Design the outlet end wall for the base of a bench conveyor. Measure y from the centreline, z from the lower edge, and x inward from the wall's outer face.

Two folded side walls butt against it from inside. Their outer faces are at y ±235 and their decks at z 186, with an outside bend radius of 2.4. The decks reach in to y ±152.5, where lips hang down to z 159.

The conveyor is 293 wide. It turns round a roller inside the wall, comes within 15 of the outer face and dips to z 102. It must be fed in from this end, so leave the wall open above it.

Corner plates wrap the outside up to z 38, with an inside bend radius of 1.5. Each is held here by M6 screws at y ±133 and ±202, z 19, and each corner carries 160 N. Hands will touch the opening's edges. Yearly need: 400.

This is a plate with a deep notch, so its edges need stiffening. I use 1.2 mm DC01 steel, laser cut and folded, then welded to the sides and powder coated with them.

The notch is 305 mm wide and starts at z 100. That leaves 6 mm beside the conveyor and 2 mm under it. Its sill and the lower part of both jambs turn inward by 18 mm, so hands meet a bend there instead of a cut edge. The bend does not go all the way round: the last 18 mm at each end of the sill and the top 28 mm of each jamb are still cut edges, and left sharp they could cut a hand. So they and the flanges' ends are deburred and rounded to 0.5 mm before the wall is welded in. On the outside the rounding runs on over the top and down to the corner plates. Inside, the top of each jamb stays square, because the side wall's lip butts against it and covers the edge. The model draws the rounding as a 0.5 mm bevel. The jamb flanges end at z 157.8, just below the side walls' lips. A 15 mm flange stiffens the lower edge.

The upper corners are rounded to 2.4 mm to follow the side walls' bends. Below z 38 the plate is 1.2 mm narrower on each side, to stay out of the corner plates' inside radius. Four 8.7 mm holes take pressed-in M6 nuts, so the corner screws go in from outside.

The model, in CadQuery:

```python
"""Drive end."""

import cadquery as cq

BASE_T = 1.2
MOUNT_T = 3
CLINCH = {4: (5.4, 7.9, 2), 5: (6.4, 8.7, 2), 6: (8.7, 11, 4)}  # hole, body, height
BOTH = (-1, 1)
WIDTH = 470
HEIGHT = 186
MOUTH, SILL, RETURN, LIP = 305, 100, 18, 27
HEM = 15
CORNER_H = 38
CORNER_HOLES = (33, 102)
CORNER_Z = 19
EDGE = 0.5  # rounding of the cut edges that hands can touch, drawn as a bevel

LOW = (True, False)


def flange(t, corner, out, up, length, depth, reach=3):
    """A flange: the sheet runs along out to the middle of the outside corner, and turns up."""
    plane = cq.Plane(origin=corner, xDir=out, normal=cq.Vector(out).cross(cq.Vector(up)))
    return (
        cq.Workplane(plane)
        .moveTo(-reach * t, 0)
        .lineTo(-2 * t, 0)
        .tangentArcPoint((0, 2 * t), relative=False)
        .lineTo(0, depth)
        .lineTo(-t, depth)
        .lineTo(-t, 2 * t)
        .tangentArcPoint((-2 * t, t), relative=False)
        .lineTo(-reach * t, t)
        .close()
        .extrude(length / 2, both=True)
    )


def panel(width, height, z):
    """A rectangle of the face sheet, standing on z."""
    return cq.Workplane("YZ", origin=(0, 0, z)).rect(width, height, centered=LOW).extrude(BASE_T)


def notch_edges(x, top):
    """Selects the notch's edges on the sheet's face at x, up to z = top."""
    y = MOUTH / 2 + HEM
    return cq.selectors.BoxSelector((x - 0.1, -y, SILL - HEM), (x + 0.1, y, top))


bend = 2 * BASE_T
jamb_top = HEIGHT - LIP - BASE_T

end = (
    panel(WIDTH - bend, CORNER_H, bend)  # clear of the corner brackets' bends
    .union(panel(WIDTH, HEIGHT - CORNER_H, CORNER_H))
    .cut(panel(MOUTH, HEIGHT, SILL - bend))
    .cut(panel(MOUTH + 2 * bend, HEIGHT - LIP - SILL + bend, SILL - bend))
    .edges("|X and >Z")
    .fillet(bend)
    # inside, the side walls' lips cover the jambs' tops
    .edges(notch_edges(0, HEIGHT - bend) + notch_edges(BASE_T, HEIGHT - LIP + BASE_T))
    .chamfer(EDGE)
)

end = end.union(flange(BASE_T, (0, 0, 0), (0, 0, -1), (1, 0, 0), WIDTH - 2 * HEM, HEM))
sill = flange(BASE_T, (0, 0, SILL), (0, 0, 1), (1, 0, 0), MOUTH - 2 * RETURN, RETURN)
end = end.union(sill.faces("<Y or >Y").edges().chamfer(EDGE))
for s in BOTH:
    jamb = flange(BASE_T, (0, s * MOUTH / 2, (SILL + jamb_top) / 2), (0, -s, 0), (1, 0, 0), jamb_top - SILL, RETURN)
    end = end.union(jamb.faces("<Z or >Z").edges().chamfer(EDGE))

holes = (
    cq.Workplane("YZ")
    .pushPoints([(s * (WIDTH / 2 - y), CORNER_Z) for s in BOTH for y in CORNER_HOLES])
    .circle(CLINCH[6][0] / 2)
    .extrude(MOUNT_T, both=True)
)

result = end.cut(holes)
```
